At each end of an air-driven pump a yoke passes the pull of a central shaft, up to 2,650 N, to two link rods that push back on it; 2,000 are needed a year. On its inner face, which is the datum, it meets the shoulder of the shaft, with an M10 stud that passes through, and 83 mm above and below it the flat ends of 11.9 mm rods, tapped M6. Its room is 190 mm long and 19.2 mm thick, since a cover lies beyond it, with a cap 23 mm wide and a further 15 mm deep inside for the stud's end, nut and washer, and an inductive switch with 2.5 mm of range must detect its long edge from a face 13.75 mm off the centre line.

Bending decides the section. Half the load at 83 mm is 1,325 × 83 = 110 Nm, and the weakest place is the 10.5 mm stud hole, which leaves 14.5 mm of a 25 mm bar. At 18 mm thick that is 140 MPa; at 12 mm it would be 316 MPa. The cover allows 18 mm, with 1.2 mm to spare.

A width of 25 mm also puts the edge 1.25 mm from the switch, half its range. The switch reaches its full range only on magnetic steel, so the yoke is 420 stainless and not 304.

It is milled from bright flat bar, with all three holes in one set-up, so that shaft and rods stay parallel. Counterbores 13 mm wide and 8 mm deep sink the M6 heads and lock washers, which would otherwise hit the cover. The yoke is 186 mm long, with 5 mm corner radii.

CAD program (OpenSCAD, mm):

```openscad
// Yoke.

$fn = 96;

YOKE_L = 186;
YOKE_W = 25;
YOKE_T = 18;
YOKE_R = 5;
YOKE_HOLE = 10.5;
YOKE_SINK_D = 13;
YOKE_SINK = 8;
LINK_CLEAR = 6.6;
LINK_AT = 83;
SIDES = [1, -1];
LINKS = [for (s = SIDES) [0, s * LINK_AT]];
eps = 0.01;

// A round hole from z0 to z1 at each place.
module bore(d, z0, z1, at = [[0, 0]]) {
    for (p = at)
        translate([p[0], p[1], z0])
            cylinder(d = d, h = z1 - z0);
}

difference() {
    linear_extrude(YOKE_T)
        offset(r = YOKE_R)
            square([YOKE_W - 2 * YOKE_R, YOKE_L - 2 * YOKE_R], center = true);
    bore(YOKE_HOLE, -eps, YOKE_T + eps);
    bore(LINK_CLEAR, -eps, YOKE_T + eps, LINKS);
    bore(YOKE_SINK_D, YOKE_T - YOKE_SINK, YOKE_T + eps, LINKS);
}
```
